At each end of a guide block's leg, two rows of 4 mm balls make a half turn inside a plastic cap. The cap forms the outer wall of both turns. This part is the inner wall, and it also has to bring grease to the balls.

Distances out are from the block's centreline; heights are from the line midway between the two rows.

- Turns: radius 3.7 mm, passage 4.4 mm, centres 13.47 out and 3.96 above and below; their planes tilt 15 degrees, spreading outward.
- Loaded races in the steel body: on the turns' inner side, rows 9.9 out and 3 above and below. In the turns' planes their wall lies 2.01 mm from the row's centre, behind a ramp 1 mm long and 0.2 mm deep at the end face. The return bores are on the outer side.
- Seat in the cap: half-round, radius 1.95 mm, with two arms square to the turns, meeting 14.53 out and ending 2.22 mm (at the arms' edges) to 2.25 mm (in their middle) beyond the turns' planes.
- Hole in the cap: 1.5 mm, 4.7 mm deep, 13 out, on the midway line.
- The steel body's flat end face closes the seat.
- Grease at about 3 bar arrives against that face at the upper arm's end. Both turns must be fed alike.
- Balls pass at up to 1 m/s.
- 400,000 a year.

The seat nearly fixes the outline: a half-round bar of 1.9 mm radius with two arms, bent where they meet. What remains is how the balls, the grease and the fixing share so small a piece.

Each arm is hollowed by a ring of the passage's own 4.4 mm size. I shift these ball faces 0.1 mm toward the loaded rows, so that they come nearly flush with the races.

Grease runs along a groove in the back, 1.1 mm wide and 0.5 mm deep. Fed straight from there, the upper turn would get most of it. A 1 mm hole at the bend leads it to the crown instead, and a second groove carries it equally to both turns.

A 1.55 mm peg, pressed into the cap's 1.5 mm hole, holds the guide during assembly. Afterwards the body shuts it in with 0.05 mm to spare.

Acetal suits the rolling balls. The flat back is the mould's parting face, and the gate sits there in a dimple clear of the body.

CAD program (CadQuery, mm):

```python
"""Return guide. The inner wall of a leg's two turns; grease runs along its back, through its middle and on to both alike."""

from math import radians, tan
import cadquery as cq

BALL_D = 4
ROW_Y, ROW_DZ = 9.9, 3
PASSAGE_D, TURN_R, LOOP_TILT = 4.4, 3.7, 15
PEG_D = 1.5
PRESS, LEAD = 0.05, 0.3  # moulded pins are so much larger than their holes, and have this chamfer
FIT = 0.05
GUIDE_R, GUIDE_BACK, OIL_W, OIL_DEPTH, OIL_HOLE_D = 1.9, 0.05, 1.1, 0.55, 1
GUIDE_SHIFT = 0.1  # the guide's ball faces lie so far toward the races, to come nearly flush with them
GUIDE_PEG_Y, GUIDE_PEG_L = 13, 4.2
GATE_DIMPLE = 0.35
GUIDE_DIMPLE_D = 1.3
GUIDE_GATE_Y = 15.6
LEG_LOOP = (
    cq.Location((0, ROW_Y, ROW_DZ))
    * cq.Location((0, 0, 0), (1, 0, 0), LOOP_TILT)
    * cq.Location((0, TURN_R, 0))
)
_, LOOP_Y, LOOP_Z = LEG_LOOP.toTuple()[0]
MITRE_Y = LOOP_Y + LOOP_Z * tan(radians(LOOP_TILT))  # the turns' axes meet here


def mitred(arm):
    """Two copies of an arm, each square to one loop of a leg, that meet between the rows."""
    upper = cq.Workplane("XY").box(50, 50, 50, centered=(True, True, False))
    half = cq.Workplane(obj=arm.val().moved(LEG_LOOP)).intersect(upper)
    return half.mirror("XY", union=True)


def half_cylinder(radius):
    return (
        cq.Workplane("XY", origin=(0, 0, PASSAGE_D / 2))
        .moveTo(0, -radius)
        .threePointArc((radius, 0), (0, radius))
        .close()
        .extrude(-2 * PASSAGE_D)
    )


def oil_groove(x, reach):
    """A groove from x outward along both arms, to so far beyond each loop's plane."""
    groove = cq.Workplane("XY", origin=(x, 0, reach - 2 * PASSAGE_D)).box(
        OIL_DEPTH, OIL_W, 2 * PASSAGE_D, centered=(False, True, False)
    )
    return mitred(groove)


def guide_back():
    """What is sunk into the guide's back: the grease groove and the gate's dimple."""
    dimple = (
        cq.Workplane("YZ")
        .center(GUIDE_GATE_Y, 0)
        .circle(GUIDE_DIMPLE_D / 2)
        .extrude(GUIDE_BACK + GATE_DIMPLE)
    )
    return oil_groove(0, PASSAGE_D / 2).union(dimple)


back, crown = guide_back(), oil_groove(GUIDE_R + FIT - OIL_DEPTH, -BALL_D / 4)
turn = (
    cq.Workplane(obj=cq.Solid.makeTorus(TURN_R, PASSAGE_D / 2))
    .rotate((0, 0, 0), (0, 0, 1), 180)
    .translate((0, -GUIDE_SHIFT, 0))
)
arm = half_cylinder(GUIDE_R).cut(turn)

# pressed into the cap
peg = (
    cq.Workplane("YZ")
    .center(GUIDE_PEG_Y, 0)
    .circle((PEG_D + PRESS) / 2)
    .extrude(GUIDE_PEG_L)
    .faces(">X")
    .edges()
    .chamfer(LEAD)
)
behind = cq.Workplane("YZ", origin=(GUIDE_BACK, 0, 0)).rect(50, 50).extrude(-5)
oil_hole = (
    cq.Workplane("YZ")
    .center(MITRE_Y, 0)
    .circle(OIL_HOLE_D / 2)
    .extrude(GUIDE_PEG_L, both=True)
)

result = mitred(arm).union(peg).cut(behind).cut(back).cut(crown).cut(oil_hole)
```
